The front of a pair of magnifying glasses carries everything else. x runs from the middle, y back from the brow's face, z up; 30,000 a year.

- Two clear lenses, 1.8 mm thick, curved to R88.5 about an upright axis at y 91.5, centred 27° to each side. Each is 62.8 mm wide with its top at z 39.9, and enters from below. Side barbs, 0.9 × 3 mm, start at z 28 (nose) and 23.5 (outside). A gate stub 3 mm wide stands on the top edge.
- Temples fold 90° about M1.6 screws at x ±68.9, y 46.5. Their R2 forks leave z 27 to 29.6 free.
- A bracket 14 mm wide, held by 2.2 mm thread-forming screws at x ±3.9, z 33.9, pulls with 25 N on each.
- A rubber nose saddle, with a T-shaped tongue 1.4 mm thick: head 6 × 2 mm at z 29.7, neck 3 mm. The bracket covers it.
- Width at most 165 mm.

At the top, the lenses fit their grooves with 0.02 mm of play in thickness, so I want a plastic that hardly swells: polycarbonate, injection moulded. The lenses' grooves open downward. One slide from below can then form both grooves, which widen toward their mouths for draft, and the hinge holes. The barbs' pockets are cored from behind, and a relief in each groove's roof clears the gate stub.

At each hinge a 2.6 mm lug fills the fork. It reaches 3.2 mm from the screw's axis, which leaves 2.35 mm of plastic round the 1.7 mm hole. A drafted rib widens it inward, and the outer barb's pocket passes underneath. A small pad standing 0.3 mm out of the end piece gives the open temple its stop.

In the middle, a flat seat takes the bracket, with drafted 1.9 mm pilots for its screws. The tongue's pocket is sunk into this seat with 0.1 mm of play, so the bracket shuts it. A notch in each side of the nose arch locates the saddle's legs.

The model, in CadQuery:

```python
"""Front."""

import math
import cadquery as cq

DRAFT = 0.6
SLOPE = math.tan(math.radians(DRAFT))
FRONT_ROWS = [
    (0, 0, 0, 5, 38.1, 37.3, 23.3, 18.5, 0, 0.2, 0),
    (7.8, 0.5, 5, 5.2, 38.7, 37.5, 23.3, 18.5, 0, 0.2, 0),
    (15.6, 2.2, 10, 5.2, 40.2, 38.8, 23.3, 18.5, 0, 0.2, 0),
    (30.9, 6.4, 20, 5.4, 42.6, 40.8, 23.3, 18.5, 0, 0.2, 0.3),
    (45.2, 13.1, 30, 5.4, 42.6, 40.6, 23.3, 18, 0, 0.2, 0.6),
    (58.1, 22.2, 40, 5.8, 40.9, 38.2, 22.4, 17.7, 0, 0.2, 1.2),
    (66.2, 29.2, 48, 6.4, 39.1, 35.6, 21.4, 17.4, 0, 0.2, 1.8),
    (68.6, 32.3, 58, 6.2, 38.2, 34.8, 21.4, 17.7, 0.3, 1.2, 2),
    (71.5, 41.3, 76, 5.6, 36.7, 33.5, 22.8, 19.1, 0.7, 2.6, 1.6),
    (73.9, 50.5, 90, 6, 35.4, 32.5, 24.8, 20, 1.2, 3.8, 0.8)]
EDGE_R = 0.8
SEAT_Y = 0.4
WRAP_Y, WRAP_R = 91.5, 88.5  # axis and mean radius of the lenses' curve
WINDOW = [(10.7, 31.1), (11.6, 34.2), (14.2, 35.6), (21.9, 37.6), (30.1, 38.9), (38.9, 39.1), (47.6, 38.2), (55.9, 36.5), (61.2, 34.7), (64.2, 32.8), (65.4, 29.6), (65.4, 24.3), (64.9, 19.9), (65, 18.3), (65.7, 16.9)]
REAR_LIP = 1.6  # how far the rear lip reaches past the front lip at the outer rim
NOSE_LIP = 2  # how far the nose rim's lips widen downward
NOSE = [(0, 26.7), (3.6, 25.8), (5.7, 22.4), (7.2, 15.6)]
NOTCH_AT, NOTCH_R = (5.7, 21.3), 1  # notch in each side of the nose arch that the saddle snaps into
LENS_TURN, LENS_T, LENS_HALF, LENS_PLAY = 27, 1.8, 31.4, 0.02
LENS_TOP = [(-LENS_HALF, 35.4), (-26.2, 37.4), (-19, 38.9), (-10.7, 39.8), (-1, 39.9), (8.7, 39.2), (18.5, 37.3), (25.3, 35.3), (LENS_HALF, 32.5)]
GROOVE_TOP, GROOVE_FLARE = 40.6, 0.4  # the groove widens downward, for draft
LENS_GATE_U, LENS_GATE_W, RELIEF = -4, 3, 0.5  # the lens's gate on its top edge, and the room that the groove leaves round its vestige
BARB, BARB_H = 0.9, 3  # snap barb on each side edge
BARB_Z = {-1: 28, 1: 23.5}  # at the nose and at the outer edge, where the pocket's core passes under the hinge lug
OVERTRAVEL = 0.3  # how far the barbs pass their ledges before the lens meets the groove's roof
HINGE_X, HINGE_Y = 68.9, 46.5
SEAM_GAP = 0.3
BUTT_X, BUTT_W, BUTT_H = 3.1, 1.3, 5  # pad in the seam that the open temple butts on
KNUCKLE_R = 2
KNUCKLE_PLAY = 0.3
FORK_Z = 27
FORK_GAP = 2.6
NOTCH_Z = 23.3
HINGE_SCREW_D = 1.6
EYE_R, EYE_RUN = 2 * HINGE_SCREW_D, 10  # the front's hinge lug round its screw, and how far its rib runs forward into the end piece
TONGUE_Y, TONGUE_T, TONGUE_W, TONGUE_PLAY = 0.6, 1.4, 3, 0.1  # T-shaped tongue on the saddle's crown, keyed into the front behind the bracket
TEE_Z, TEE_W, TEE_H, TEE_R = 29.7, 6, 2, 0.5  # the tongue's head
FIX_X = 3.9
FIX_Z = 33.9
TAP_PILOT = 1.9
SEAM = FRONT_ROWS[-1][1] - HINGE_Y
LENS_PLACE = cq.Location((0, WRAP_Y, 0), (0, 0, 1), LENS_TURN)


def flow(rows, count):
    """Rows at even steps along smooth curves that pass through the given ones without overshoot."""
    steps = [math.dist(a[:2], b[:2]) for a, b in zip(rows, rows[1:])]
    run = [0]
    for step in steps:
        run.append(run[-1] + step)
    rates = [[(v - u) / h for u, v in zip(a, b)] for a, b, h in zip(rows, rows[1:], steps)]
    slopes = [rates[0], *([2 * p * q / (p + q) if p * q > 0 else 0 for p, q in zip(a, b)] for a, b in zip(rates, rates[1:])), rates[-1]]
    for i in range(count):
        s = run[-1] * i / (count - 1)
        k = min(sum(r <= s for r in run), len(steps)) - 1
        h, t = steps[k], (s - run[k]) / steps[k]
        yield [a + (b - a) * t * t * (3 - 2 * t) + h * t * (1 - t) * (p * (1 - t) - q * t) for a, b, p, q in zip(rows[k], rows[k + 1], slopes[k], slopes[k + 1])]


def section(x, y, heading, corners, radius=EDGE_R):
    """An upright section with rounded corners, each given as (inward from x, y; height)."""
    turn = math.radians(heading)
    points = [cq.Vector(x - u * math.sin(turn), y + u * math.cos(turn), z) for u, z in corners]
    toward = lambda a, b: a + (b - a) * min(radius / (b - a).Length, 0.4)
    bends = [(toward(b, a), b, toward(b, c)) for a, b, c in zip(points[-1:] + points, points, points[1:] + points)]
    edges = []
    for a, b in zip(bends, bends[1:] + bends):
        edges += [cq.Edge.makeBezier(list(a)), cq.Edge.makeLine(a[2], b[0])]
    return cq.Wire.assembleEdges(edges)


def facets(width, ridge, crease, knee, low, lean, bevel, tuck=0):
    """Corners of the front's section, from its rear top edge round to its rear underside."""
    return [(width, ridge), (0, crease), (lean, knee), (bevel, low), (width - tuck, low)]


def across(y):
    """A workplane for sketches in x and z."""
    return cq.Workplane("XZ", origin=(0, y, 0))


def outline(plane, *runs):
    """A closed wire of a curve through each run of points, and straight lines between the runs."""
    path = plane.moveTo(*runs[0][0])
    for i, run in enumerate(runs):
        if i:
            path = path.lineTo(*run[0])
        if len(run) > 1:
            path = path.spline(run)
    return path.close()


def arch(half):
    """Points of a symmetric arch from those of its right half."""
    return [(-x, z) for x, z in half[:0:-1]] + half


def drafted(x, z, width, height, y, length, slope):
    """A block that runs rearward from y, its four sides spreading by the slope."""
    spread = 2 * length * slope
    return (
        across(y)
        .center(x + width / 2, z + height / 2)
        .rect(width, height)
        .workplane(offset=-length)
        .rect(width + spread, height + spread)
        .loft(ruled=True)
    )


def wrap(radius):
    """An upright cylinder about the axis of the lenses' curve."""
    return cq.Workplane("XY", origin=(0, WRAP_Y, -40)).circle(radius).extrude(120)


def opening(rear):
    """Window and nose opening before or behind the groove, drafted away from it."""
    wires = []
    for y, grow in ((0, -0.2), (50, 0.5)) if rear else ((-2, 0.3), (36, -0.2)):
        edge = [(x - grow + (2 * grow - REAR_LIP * rear) * (x - WINDOW[0][0]) / (WINDOW[-1][0] - WINDOW[0][0]), z + grow) for x, z in WINDOW]
        wires.append(outline(across(y), [(edge[0][0] + NOSE_LIP, 10)], edge, [(edge[-1][0], 10)]).val())
    window = cq.Workplane(obj=cq.Solid.makeLoft(wires, True))
    nose = (
        outline(across(WRAP_Y - WRAP_R), arch(NOSE))
        .extrude(8, both=True)
        .moveTo(*NOTCH_AT)
        .circle(NOTCH_R)
        .extrude(8, both=True)
    )
    room = window.union(nose)
    return room.intersect(wrap(WRAP_R)) if rear else room.cut(wrap(WRAP_R))


def groove_outline():
    """The groove seen along the lens's normal: the lens's top edge with a relief over its gate, and drafted sides."""
    roof = [(u * (1 + LENS_PLAY / 2 / LENS_HALF), z + LENS_PLAY / 2) for u, z in LENS_TOP]
    return (
        outline(across(0), roof, *([(side * (LENS_HALF + GROOVE_FLARE), -1)] for side in (1, -1)))
        .extrude(2 * WRAP_R)
        .moveTo(LENS_GATE_U, max(z for _, z in roof))
        .rect(LENS_GATE_W + 2 * RELIEF, 2 * RELIEF)
        .extrude(2 * WRAP_R)
    )


def wedge(half):
    """A curved wall about the z axis that widens downward like the groove."""
    return (
        cq.Workplane("YZ")
        .polyline([(-WRAP_R - half - GROOVE_FLARE, 0), (-WRAP_R + half + GROOVE_FLARE, 0), (-WRAP_R + half, GROOVE_TOP), (-WRAP_R - half, GROOVE_TOP)])
        .close()
        .revolve(360, (0, 0, 0), (0, 1, 0))
    )


def groove():
    """The room of the right lens in the rim, open downward."""
    room = wedge((LENS_T + LENS_PLAY) / 2).intersect(groove_outline())
    return cq.Workplane(obj=room.val().moved(LENS_PLACE))


def catches():
    """Pockets, cored from behind, that the barbs of the right lens snap into."""
    room = cq.Workplane("XY")
    for side, z in BARB_Z.items():
        u, r = side * (LENS_HALF + BARB + 0.15), WRAP_R + LENS_T / 2 + 0.15
        x, y, _ = (LENS_PLACE * cq.Location((u, -math.sqrt(r * r - u * u), 0))).toTuple()[0]
        x0, x1 = (x - 4, x) if side > 0 else (x - 1.1, x + 2.4)
        room.add(drafted(x0, z - OVERTRAVEL, x1 - x0, OVERTRAVEL + BARB_H + 0.2, y - 0.6 * (side > 0), 20, SLOPE))
    return room


def notch():
    """Room for the right temple's fork in the end piece; a lug is left across it."""
    reach = KNUCKLE_R + KNUCKLE_PLAY
    room = (
        cq.Workplane("XY", origin=(0, 0, NOTCH_Z - 10))
        .polyline([(-8, -reach), (reach, -reach), (reach + 0.15, 8), (-8, 8)])
        .close()
        .extrude(30)
        .faces("<Y")
        .edges(">X")
        .fillet(KNUCKLE_R)
    )
    floor = cq.Workplane("XY", origin=(0, -reach, NOTCH_Z - 10)).box(16, 8 + reach, 10, centered=(True, False, False))
    lug = cq.Workplane("XY", origin=(0, EYE_R - 20, FORK_Z)).box(20, 20, FORK_GAP, centered=(True, False, False))
    return room.union(floor).cut(lug).translate((HINGE_X, HINGE_Y, 0))


def tongue(play):
    """The pocket of the nose saddle's tongue in the bracket's seat."""
    plane = across(TONGUE_Y + TONGUE_T + play)
    stem = TEE_Z - NOSE[1][1]
    head = (
        plane.center(0, TEE_Z)
        .rect(TEE_W + 2 * play, TEE_H + 2 * play)
        .extrude(TONGUE_T + TONGUE_Y)
        .edges("|Y")
        .fillet(TEE_R + play)
    )
    neck = (
        across(TONGUE_Y + TONGUE_T + play)
        .center(0, TEE_Z - stem / 2)
        .rect(TONGUE_W + 2 * play, stem)
        .extrude(TONGUE_T + TONGUE_Y)
    )
    return head.union(neck)


def make_front():
    front = cq.Workplane(obj=cq.Solid.makeLoft([section(x, y, heading, facets(*rest)) for x, y, heading, *rest in flow(FRONT_ROWS, 36)]))

    # a drafted rib widens the hinge lug on its inner side
    rib_w = EYE_R + (EYE_RUN + EYE_R) * SLOPE
    rib = (
        drafted(HINGE_X - rib_w, FORK_Z, rib_w, FORK_GAP, HINGE_Y - EYE_RUN, EYE_RUN + EYE_R, -SLOPE)
        .faces(">Y")
        .edges("<X")
        .fillet(KNUCKLE_R)
    )

    # the lug's faces are flat under the knuckles
    lug = (
        cq.Workplane("XY", origin=(HINGE_X, HINGE_Y, FORK_Z))
        .polyline([(-KNUCKLE_R - 0.1, -6), (0, -6), (0, KNUCKLE_R), (-KNUCKLE_R, KNUCKLE_R)])
        .close()
        .extrude(FORK_GAP)
    )
    butt = cq.Workplane("XY", origin=(HINGE_X + BUTT_X, HINGE_Y + SEAM, FORK_Z + FORK_GAP / 2)).box(BUTT_W, 2 * SEAM_GAP, BUTT_H)
    front = front.union(rib).union(lug).union(butt)

    rooms = [opening(False), opening(True), groove(), catches(), notch(), tongue(TONGUE_PLAY)]
    front = cq.Workplane(obj=front.val().cut(*(solid for room in rooms for solid in room.solids().vals())))

    # flat seat for the bracket
    seat = (
        cq.Workplane(cq.Plane(origin=(0, SEAT_Y, FIX_Z), xDir=(1, 0, 0), normal=(0, -1, -SLOPE)))
        .rect(40, 100)
        .extrude(2)
    )
    pilot = cq.Workplane(obj=cq.Solid.makeCone(TAP_PILOT / 2, TAP_PILOT / 2 - 10 * SLOPE, 10, cq.Vector(FIX_X, 0, FIX_Z), cq.Vector(0, 1, 0)))
    screw = (
        cq.Workplane("XY", origin=(HINGE_X, HINGE_Y, FORK_Z))
        .circle(HINGE_SCREW_D / 2 + 0.05)
        .extrude(1.5 * FORK_GAP, both=True)
    )
    return front.cut(seat).cut(pilot).cut(screw).mirror("YZ", union=True)


result = make_front()
```
